In our pipette controller a sliding stem opens and shuts the air line to the pipette. We need the seal between that line and the stem. With the valve shut it must hold a full pipette for a minute without a drip.

Measure from the flat face of the valve block. A round pocket, 3.5 mm across, runs 3.2 mm in from that face and breaks into the side of a 4.8 mm bore. The acetal stem in the bore is 4.65 mm in diameter, and its nearest surface lies 3.3 mm from the face. It slides 10 mm across the pocket, all day long. Flats on two sides of the stem leave a round land 2.8 mm wide facing the pocket. With the valve shut this land is plain; as the stem slides, a V notch up to 0.7 mm wide and then a neck 2.6 mm in diameter come under the seal and let the air through. A flat cover closes the pocket; a 1.5 mm wide air channel in it lies over the pocket's centre.

The seal must pass 5 mL/s of air at up to 0.3 bar either way, and must not follow the stem. It meets air only, at 10 to 35 °C. Each controller has two, so 60,000 a year.

This seal has to press on a moving stem while air passes through its middle. It is compression-moulded in NBR, which bears sliding wear better than silicone. The mould parts at the back, so no flash forms on the tip that seals.

The body is 3.8 mm across in a 3.5 mm pocket. That tightness seals its outside and keeps it from being dragged along by the stem.

It is 3.7 mm long where the stem lies 3.3 mm away, so the cover presses the tip about 0.4 mm onto the stem. The flat tip is 2.4 mm across, so it lies wholly on the stem's 2.8 mm land. At its edge the round stem has fallen away by 0.33 mm, so there is still a little squeeze all round the hole.

The tip tapers from the full body because rubber can't be compressed into nothing: it needs the free space round it to bulge into.

Before fitting, the 1.1 mm hole in the tip has an area of 0.95 mm², and 5 mL/s would pass at 5000 / 0.95 = 5.3 m/s. But a hole of that width all the way through couldn't be relied on to stay open in the pocket. The body would have 10.4 mm² of rubber in section and the pocket has only 9.6 mm², so it would be 0.8 mm² too full even with the hole squeezed shut, and the cover and the stem leave it little room to grow longer.

So the hole is 2 mm wide from the back to a depth of 2.3 mm, where the taper has come down to the pocket's width. The body then has 8.2 mm² of rubber, which leaves about 1.4 mm² for the air. Moulded rubber of this size can be 0.1 mm off. A 3.9 mm body with a 1.9 mm hole has 9.1 mm², which still leaves 0.5 mm², and 5 mL/s passes there at 5000 / 0.5 = 10 m/s. A hole drawn at 1.8 mm could close: at 1.7 mm in a 3.9 mm body it leaves 9.7 mm² of rubber, more than the pocket holds. The mould's two core pins meet at the step, so the tip still gets no flash. But a thin film of rubber forms between their ends, and it must be punched out of every seal, or it shuts the air hole.

The part in CadQuery (millimetres):

```python
"""Port seal. Tight in its pocket; the cover presses its tip 0.4 onto the stem."""

import cadquery as cq

SEAL_D = 3.8
SEAL_L = 3.7
SEAL_HOLE = 1.1
WIDE_HOLE, WIDE_DEEP = 2.0, 2.3  # from the back: room for the rubber that the pocket squeezes inwards

r, hole, wide = SEAL_D / 2, SEAL_HOLE / 2, WIDE_HOLE / 2

# A solid of revolution from its half section in the XZ plane.
result = (
    cq.Workplane("XZ")
    .polyline([(wide, 0), (r, 0), (r, 1.9), (1.2, SEAL_L), (hole, SEAL_L), (hole, WIDE_DEEP), (wide, WIDE_DEEP)])
    .close()
    .revolve(360, (0, 0, 0), (0, 1, 0))
)
```
